When a plasma torch hits a tipped-up part, it must break free of its arm and afterwards go back to the same place. This part, 60 a year, joins the torch's 32 mm barrel to the arm. From the arm's upper face and the torch's axis, the arm has a 44 mm bore with a 2 mm, 45° chamfer. Six 12 mm magnets lie flush on a 63 mm circle and should pull with about 200 N in all; two 8 mm inductive switches on the same circle, 1 mm below the face, must see steel while the torch is seated. The nozzle is 143 mm below the face and must give way under 100 N. Spatter and heat come from below.

Magnets and switches both need steel above them, so the collar is C45, zinc plated. Its flange is 78 mm across: the magnets reach out to 37.5 mm radius, and the edge at 39 mm just covers them. That edge is also where the torch tips, at 200 x 39 / 143 = 55 N on the nozzle. A wider flange would raise this force. Under the flange, a 2 mm cone matches the arm's chamfer with 0.05 mm of play a side; it centres the torch, yet lets it tip any way or lift off. A hub 48 mm across and 24 mm high grips the barrel in a 32.1 mm bore, with two M6 set screws 100° apart that push it against the opposite wall. All of it is round, so it is turned from a slug, and the bore and cone share one axis.

The model, in CadQuery:

```python
"""Torch collar. Its cone finds the arm's middle; it tips any way or lifts off, and so opens a crash switch."""

import cadquery as cq

LEAD_IN = 0.5
SLIP = 0.1
TORCH_D = 32
HOLDER_BORE = 44
HOLDER_CONE = 2
COLLAR_RIM, COLLAR_HUB, COLLAR_SCREWS = (78, 6), (48, 24), (-50, 50)
SCREW_Z = 15

cone = (HOLDER_BORE - SLIP) / 2
bore = (TORCH_D + SLIP) / 2
rim_r, rim_h = COLLAR_RIM[0] / 2, COLLAR_RIM[1]
hub_r, hub_h = COLLAR_HUB[0] / 2, COLLAR_HUB[1]

# (radius, height) section, turned about the torch's axis
part = (
    cq.Workplane("XZ")
    .polyline([
        (bore, -HOLDER_CONE),
        (cone, -HOLDER_CONE),
        (cone + HOLDER_CONE, 0),
        (rim_r, 0),
        (rim_r, rim_h),
        (hub_r, rim_h),
        (hub_r, hub_h),
        (bore + LEAD_IN, hub_h),
        (bore, hub_h - LEAD_IN),
    ])
    .close()
    .revolve(360, (0, 0, 0), (0, 1, 0))
)

# Clamping screws, from the axis out through the back of the hub
screw = cq.Workplane("XZ", origin=(0, 0, SCREW_Z)).circle(6 / 2).extrude(-COLLAR_HUB[0])
for turn in COLLAR_SCREWS:
    part = part.cut(screw.rotate((0, 0, 0), (0, 0, 1), turn))

result = part
```
